This part closes the front of a servo motor, carries its front bearing and bolts it to a machine; 20,000 are needed a year. Counting from the mounting face and the shaft axis, the machine offers a 130 mm square, a recess for a 110 h7 pilot 6 high, and four M8 screws with 16 mm washers on a 145 circle at the corners, tightened from behind; the frame starts 17 behind with a 122 H7 register 5.5 deep and four M5 bolts at (58, 36) and every quarter turn, whose tips stop 1.5 short of the face; a 30 x 62 x 16 bearing starts 5.5 behind, clamped by an 87 mm plate with three M4 screws on a 76 circle, one of them at 21.5°; a 28 x 40 x 7 shaft seal, changed from the front, ends 3 behind; the shaft's snap ring, 33.6 mm across in its groove and 34.6 while it slides over the shaft's 30 mm bearing seat, goes in through the seal's seat and lies in front of the bearing; and the stator's insulation starts 23.5 behind. The bearing brings 1170 N radially and 290 N axially, the stator 19.3 N m, at up to 100 °C in coolant mist.

The shape is all seats joined by thin walls, and at this volume a die-casting in A380 pays for its die. Only the seats, holes, joint faces and their edges are machined.

The plate is 17 mm thick but drops to 12 mm at the corners, where notches leave room for the 16 mm washer and a socket. Pockets from the rear core out the rest. The web between the front recess and the rear pocket is 4 mm, and six ribs 3 mm thick tie the bearing hub to the spigot. The hub is 70 mm across, so 4 mm surrounds the bearing, which presses with only 1170 / (62 x 16) = 1.2 MPa.

The hub ends 0.15 mm short of the bearing's rear face, so the plate clamps the bearing and not the casting. The spigot is 121.98 mm, to centre the rotor in the frame, and has an O-ring groove. The M5 bolts lie outside that ring and have 15.5 mm of thread. The seal's seat opens to the front against a 36 mm stop.

The part in FreeCAD (millimetres):

```python
"""Front flange. The mounting face is at z = 0 and +z points to the machine, so all that lies behind the face has a negative z."""

import math
import FreeCAD as App
import Part
from FreeCAD import Vector

SQUARE, ACROSS_CORNERS = 130, 165
MOUNT_PCD, MOUNT_HOLE, WASHER_SEAT = 145, 9, 18
PILOT_D, PILOT_H = 110, 6  # h7
FLANGE_T = 12
NECK_DEPTH = 17
LEAD_IN = 0.5  # chamfer on bores, pilot and spigot
EDGE_BREAK = 0.3  # round the mounting face, its holes and the pilot ring's inside, where a hand meets them
FRAME_PLAY = 0.02  # the spigot, js7 in the frame's H7 register: it sets the rotor true to stator and mounting face
PITCH = {2: 0.4, 2.5: 0.45, 3: 0.5, 4: 0.7, 5: 0.8}
LAND, NOTCH_FLOOR_R, NOTCH_FILLET = 42, (MOUNT_PCD - WASHER_SEAT) / 2, 2.5  # the corners are notched for the mounting screws
TIE_AT = (58, 36)
TIES = [(TIE_AT[0], TIE_AT[1]), (-TIE_AT[1], TIE_AT[0]), (-TIE_AT[0], -TIE_AT[1]), (TIE_AT[1], -TIE_AT[0])]
REGISTER_D, SPIGOT_H, SPIGOT_BORE = 122, 5, 116
RING_GROOVE_D = 119.6
RING_GROOVE_W = 2.1
RING_GROOVE_AT = 1.2
PIN_Y = -6.7
FLANGE_DRAFT, CORE_DRAFT = 1.2, 3
RIM_W, RECESS_DEPTH, NOSE_D, NOSE_H = 3.2, 1.5, 48, 5
WEB_T, RIB_W, RIB_DEPTH, HUB_D = 4, 3, 15, 70
SEAL_OD = 40
SEAL_W = 7
SEAL_STOP_D = 36
SEAL_STOP_T = 1.5
SEAL_TOP = 4
FRONT_BEARING = (30, 62, 16)
FRONT_DEPTH = 5.5
SHOULDER_D = 55
RETAINER_PCD = 76
RETAINER_BOSS_D = 8
RETAINER_TAP = 10
NIP = 0.15  # the bearing stands proud of its hub, so that the retainer clamps it
BEARING_DEPTH = FRONT_DEPTH + FRONT_BEARING[2]
HUB_DEPTH = BEARING_DEPTH - NIP
LAND_WALL, LAND_POCKET_FROM, LAND_POCKET_DEPTH, LAND_PIN_AT, LAND_PIN_D = 2.3, 17, 13, (51.5, 37.7), 4  # core out the lands from the rear
CORNER_PIN_AT, CORNER_PIN_D, CORNER_SLOT, CORNER_SLOT_AT = (60.4, 45), 5, (9, 3), 63.2  # and the corners, round the washer's seat
TEETH = 12
STATOR_D = 118
STATOR_TURN = math.degrees(math.asin(-2 * PIN_Y / STATOR_D))  # the angle of the stator's first tooth
RETAINER_ANGLES = [STATOR_TURN + 180 / TEETH + 120 * k for k in range(3)]  # the screws' heads lie between the coils


def lean(height, degrees):
    return height * math.tan(math.radians(degrees))


def line(start, end):
    return Part.makeLine(Vector(*start), Vector(*end))


def arc(x, y, radius, start, end):
    return Part.makeCircle(radius, Vector(x, y, 0), Vector(0, 0, 1), start, end)


def rectangle(x, length, width):
    """Centred on (x, 0)."""
    a, b = length / 2, width / 2
    corners = [(x - a, -b), (x + a, -b), (x + a, b), (x - a, b), (x - a, -b)]
    return Part.makePolygon([Vector(*c, 0) for c in corners])


def polar(shape, count, start=0):
    """Copies of a shape, turned about the z axis."""
    return [shape.rotated(Vector(0, 0, 0), Vector(0, 0, 1), start + 360 / count * k) for k in range(count)]


def turned(*corners):
    """A round piece through corners (radius, z), or (radius, z, fillet) where one is rounded."""
    points = [Vector(c[0], 0, c[1]) for c in corners]
    edges, at = [], points[0]
    for i in range(1, len(points)):
        p = points[i]
        if len(corners[i]) > 2:
            radius = corners[i][2]
            back = (points[i - 1] - p).normalize()
            onward = (points[i + 1] - p).normalize()
            half = back.getAngle(onward) / 2
            middle = (back + onward).normalize()
            start = p + back * (radius / math.tan(half))
            end = p + onward * (radius / math.tan(half))
            edges.append(Part.makeLine(at, start))
            edges.append(Part.Arc(start, p + middle * (radius / math.sin(half) - radius), end).toShape())
            at = end
        else:
            edges.append(Part.makeLine(at, p))
            at = p
    edges.append(Part.makeLine(at, points[0]))
    return Part.Face(Part.Wire(edges)).revolve(Vector(0, 0, 0), Vector(0, 0, 1), 360)


def drafted(outline, z, amount, degrees):
    """A level outline at z, extruded along z, with sides that lean in by that angle (out, if it is negative).

    outline(inset) gives the wire at z = 0, with its sides moved in by the inset."""
    foot, end = outline(0), outline(lean(abs(amount), degrees))
    foot.translate(Vector(0, 0, z))
    end.translate(Vector(0, 0, z + amount))
    return Part.makeLoft([foot, end], True, True)


def drafted_pin(at, d, z, height):
    return Part.makeCone(d / 2, d / 2 - lean(height, CORE_DRAFT), height, Vector(at[0], at[1], z))


def spigot_corners(z, way):
    """The spigot that enters the frame, from its root at z, with its O-ring groove."""
    r, floor, far = (REGISTER_D - FRAME_PLAY) / 2, RING_GROOVE_D / 2, RING_GROOVE_AT + RING_GROOVE_W
    steps = [(r, 0), (r, RING_GROOVE_AT), (floor, RING_GROOVE_AT), (floor, far), (r, far), (r, SPIGOT_H - LEAD_IN), (r - LEAD_IN, SPIGOT_H)]
    return [(radius, z + way * h) for radius, h in steps]


def corner_notch(inset):
    near = LAND + NOTCH_FILLET
    far = math.sqrt((NOTCH_FLOOR_R + NOTCH_FILLET)**2 - near**2)
    turn = math.degrees(math.atan2(far, near))
    low, high, r = LAND + inset, 2 * LAND, NOTCH_FILLET - inset
    return Part.Wire([
        arc(near, far, r, 180, 180 + turn),
        arc(0, 0, NOTCH_FLOOR_R + inset, 90 - turn, turn),
        arc(far, near, r, 270 - turn, 270),
        line((far, low, 0), (high, low, 0)),
        line((high, low, 0), (high, high, 0)),
        line((high, high, 0), (low, high, 0)),
        line((low, high, 0), (low, far, 0)),
    ])


def flange_plate():
    square = drafted(lambda inset: rectangle(0, SQUARE - 2 * inset, SQUARE - 2 * inset), 0, -NECK_DEPTH, FLANGE_DRAFT)
    r = ACROSS_CORNERS / 2
    return square.common(Part.makeCone(r - lean(NECK_DEPTH, FLANGE_DRAFT), r, NECK_DEPTH, Vector(0, 0, -NECK_DEPTH)))


def land_pocket(start, end, inset):
    ring, fillet = REGISTER_D / 2 + 0.8, 1.2
    low, high, side = start + fillet, end - fillet, SQUARE / 2 - LAND_WALL - fillet
    x_low, x_high = [math.sqrt((ring + fillet)**2 - y**2) for y in (low, high)]
    a, b = math.degrees(math.atan2(low, x_low)), math.degrees(math.atan2(high, x_high))
    r = fillet - inset
    return Part.Wire([
        arc(x_low, low, r, a + 180, 270),
        line((x_low, low - r, 0), (side, low - r, 0)),
        arc(side, low, r, 270, 360),
        line((side + r, low, 0), (side + r, high, 0)),
        arc(side, high, r, 0, 90),
        line((side, high + r, 0), (x_high, high + r, 0)),
        arc(x_high, high, r, 90, b + 180),
        arc(0, 0, ring + inset, a, b),
    ])


def land_pockets():
    """Two on each side; the one beside a tie bolt is shorter, and has a core pin beyond it."""
    pockets = polar(drafted_pin(LAND_PIN_AT, LAND_PIN_D, -NECK_DEPTH, LAND_POCKET_DEPTH), 4)
    for start, end in ((LAND_POCKET_FROM, TIE_AT[1] - 2 * LAND_WALL), (LAND_WALL - LAND, -LAND_POCKET_FROM)):
        pocket = drafted(lambda inset: land_pocket(start, end, inset), -NECK_DEPTH, LAND_POCKET_DEPTH, CORE_DRAFT)
        pockets += polar(pocket, 4)
    return pockets


def corner_slot(inset):
    x, y, r = CORNER_SLOT_AT, (CORNER_SLOT[0] - CORNER_SLOT[1]) / 2, CORNER_SLOT[1] / 2 - inset
    return Part.Wire([
        arc(x, y, r, 0, 180),
        line((x - r, y, 0), (x - r, -y, 0)),
        arc(x, -y, r, 180, 360),
        line((x + r, -y, 0), (x + r, y, 0)),
    ])


def corner_pockets():
    pins = []
    for at in (CORNER_PIN_AT, CORNER_PIN_AT[::-1]):
        pins += polar(drafted_pin(at, CORNER_PIN_D, -FLANGE_T, FLANGE_T - WEB_T), 4)
    slot = drafted(corner_slot, -NECK_DEPTH, NECK_DEPTH - FLANGE_T + WEB_T + 1, CORE_DRAFT)
    return pins + polar(slot, 4, 45)


def flange_body():
    floor, rim = -RECESS_DEPTH - WEB_T, PILOT_D / 2 - RIM_W
    slope, end = lean(HUB_DEPTH + floor, CORE_DRAFT), -NECK_DEPTH - SPIGOT_H
    flange = flange_plate()
    flange = flange.cut(polar(drafted(corner_notch, -NECK_DEPTH, NECK_DEPTH - FLANGE_T, CORE_DRAFT), 4))
    # pilot ring, with the recess and the nose for the shaft seal
    flange = flange.fuse(turned((0, 0), (PILOT_D / 2, 0), (PILOT_D / 2, PILOT_H - LEAD_IN), (PILOT_D / 2 - LEAD_IN, PILOT_H), (0, PILOT_H)))
    flange = flange.cut(turned((0, NOSE_H), (NOSE_D / 2, NOSE_H), (NOSE_D / 2 + 0.5, -RECESS_DEPTH, 1.5), (rim - 0.5, -RECESS_DEPTH, 1.5), (rim, PILOT_H), (0, PILOT_H)))
    # spigot, bearing hub and the ribbed pocket between them
    flange = flange.fuse(turned((0, -NECK_DEPTH), *spigot_corners(-NECK_DEPTH, -1), (0, end)))
    pocket = turned((0, -HUB_DEPTH), (HUB_D / 2, -HUB_DEPTH), (HUB_D / 2 + slope / 2, floor, 2), (SPIGOT_BORE / 2 - slope / 2, floor, 2), (SPIGOT_BORE / 2, end), (0, end))
    # its seam lies under a rib, and the seams of the bosses lie in the hub
    flange = flange.cut(pocket.rotated(Vector(0, 0, 0), Vector(0, 0, 1), RETAINER_ANGLES[0]))
    rib = drafted(
        lambda inset: rectangle((HUB_D + SPIGOT_BORE) / 4, (SPIGOT_BORE - HUB_D) / 2 + 2 - 2 * inset, RIB_W - 2 * inset),
        -RIB_DEPTH, RIB_DEPTH + floor + 1, -CORE_DRAFT)
    boss = Part.makeCone(RETAINER_BOSS_D / 2, RETAINER_BOSS_D / 2 + slope / 2, HUB_DEPTH + floor + 1, Vector(-RETAINER_PCD / 2, 0, -HUB_DEPTH))
    flange = flange.fuse(polar(rib, 6, RETAINER_ANGLES[0]) + polar(boss, 3, RETAINER_ANGLES[0] + 180)).removeSplitter()
    flange = flange.cut(land_pockets())
    flange = flange.cut(corner_pockets())
    # seal seat and bearing seat
    flange = flange.cut(turned((0, NOSE_H), *seal_seat_corners(), *flange_bore_corners(), (0, -HUB_DEPTH)))
    holes = polar(Part.makeCylinder(MOUNT_HOLE / 2, NECK_DEPTH + 2, Vector(MOUNT_PCD / 2, 0, -NECK_DEPTH - 1)), 4, 45)
    holes += [Part.makeCylinder(5 / 2, NECK_DEPTH + 2, Vector(x, y, -NECK_DEPTH - 1)) for x, y in TIES]
    holes += polar(tapped_hole(4, RETAINER_TAP).translated(Vector(RETAINER_PCD / 2, 0, -HUB_DEPTH)), 3, RETAINER_ANGLES[0])
    return flange.cut(holes)


def seal_seat_corners():
    seat, floor = SEAL_OD / 2, SEAL_TOP - SEAL_W
    return [(seat + LEAD_IN, NOSE_H), (seat, NOSE_H - 2 * LEAD_IN), (seat, floor), (SEAL_STOP_D / 2, floor)]


def flange_bore_corners():
    """From the seal's stop to the end of the hub."""
    seat, stop = FRONT_BEARING[1] / 2, SEAL_TOP - SEAL_W - SEAL_STOP_T
    return [(SEAL_STOP_D / 2, stop), (SHOULDER_D / 2, stop), (SHOULDER_D / 2, -FRONT_DEPTH), (seat, -FRONT_DEPTH), (seat, LEAD_IN - HUB_DEPTH), (seat + LEAD_IN, -HUB_DEPTH)]


def drilled_depth(d, tapped):
    return tapped + 2 * PITCH[d]


def tapped_hole(d, tapped):
    """A blind thread from z = 0 along +z, with the rest of its core hole and the drill's point."""
    core, deep = (d - PITCH[d]) / 2, drilled_depth(d, tapped)
    return turned((0, 0), (d / 2, 0), (d / 2, tapped), (core, tapped), (core, deep), (0, deep + lean(core, 20)))


def level_edges(part, z):
    return [e for e in part.Edges if abs(e.BoundBox.ZMin - z) < 0.01 and abs(e.BoundBox.ZMax - z) < 0.01]


flange = flange_body()
# the mounting face's outline and the mouths of its holes, then the inside of the pilot ring
edges = [e for e in level_edges(flange, 0) if e.Length < SQUARE]  # the pilot's root is longer
edges += [e for e in level_edges(flange, PILOT_H) if e.Length < math.pi * (PILOT_D - RIM_W)]
flange = flange.makeChamfer(EDGE_BREAK, edges)

result = flange
Part.show(result)
```
